A rocket stage spins at 150 rpm on one thin-section ball bearing. We need the part that joins the bearing's outer ring to the turntable above it.
- Bearing outer ring: 279.4 mm across, 12.7 mm high. Its lower face is height 0, and a flat retainer ring clamps it from below.
- Turntable: underside at height 19 mm, 8 mm thick, bore 280 mm, to be centred on the bearing.
- Twelve M5 screws on a 147 mm radius come down through the turntable and thread into the retainer.
- The bearing's inner ring and cage, inside a 135 mm radius, must stay free.
- Moment: 1.7 kN m.
- Needed: two a year.

Bearing seat and turntable pilot have to share one axis, so this is a turned ring. It starts as 6061-T6 tube, which wastes little metal, and is finished in two chuckings. The seat is bored in the first; for the second, the ring is set true to that seat with a dial gauge before the pilot is turned.

The seat is 279.4 mm in bore. The housing's lower face stops 0.1 mm above the bearing's, so the retainer pinches the bearing before it meets the housing. A fixed depth of 12.6 mm would ensure that for a bearing of full width only: one within its tolerance can be more than 0.1 mm narrower, and would sit loose. So each bearing is measured first, and its seat is turned 0.1 mm shallower than the bearing is wide. The program takes the measured width as BEARING_W and moves the shoulder to suit; it stands at the full 12.7 mm here. Each housing is then marked and kept with its own bearing. Above the bearing the bore narrows to 273 mm. That leaves a 3.2 mm shoulder against the outer ring, clear of balls and inner ring.

A pilot 3 mm high, with 0.05 mm of play a side, centres the turntable. The outside is 310 mm. That leaves 4.5 mm of wall between the 5.5 mm screw holes and the bearing seat, and 5.2 mm outside them. The worst screw pulls with 4 x 1,700 / (12 x 0.294) = 1.9 kN.

The part in CadQuery (millimetres):

```python
"""Bearing housing."""

import cadquery as cq

CLEAR = {2: 2.4, 3: 3.4, 4: 4.5, 5: 5.5, 6: 6.6, 8: 9}
LEAD_IN = 0.5
BEARING_OD = 279.4
BEARING_W = 12.7  # full width; put in the measured width of the housing's own bearing before turning
BEARING_Z = 35
TABLE_BOLTS = 12
HOUSING_D, HOUSING_BORE, HOUSING_BOLT_R, HOUSING_PILOT = 310, 273, 147, 3
DISC_Z = 54
DISC_BORE_R = 140


top, pilot = DISC_Z - BEARING_Z, DISC_BORE_R - 0.05
housing = (
    cq.Workplane("XZ")
    .polyline([
        (BEARING_OD / 2 + LEAD_IN, 0.1),
        (HOUSING_D / 2, 0.1),
        (HOUSING_D / 2, top),
        (pilot, top),
        (pilot, top + HOUSING_PILOT - LEAD_IN),
        (pilot - LEAD_IN, top + HOUSING_PILOT),
        (HOUSING_BORE / 2, top + HOUSING_PILOT),
        (HOUSING_BORE / 2, BEARING_W),
        (BEARING_OD / 2, BEARING_W),
        (BEARING_OD / 2, 0.1 + LEAD_IN),
    ])
    .close()
    .revolve(360, (0, 0, 0), (0, 1, 0))
    .copyWorkplane(cq.Workplane("XY", origin=(0, 0, top)))
    .polarArray(HOUSING_BOLT_R, 0, 360, TABLE_BOLTS)
    .hole(CLEAR[5])
)

result = housing
```
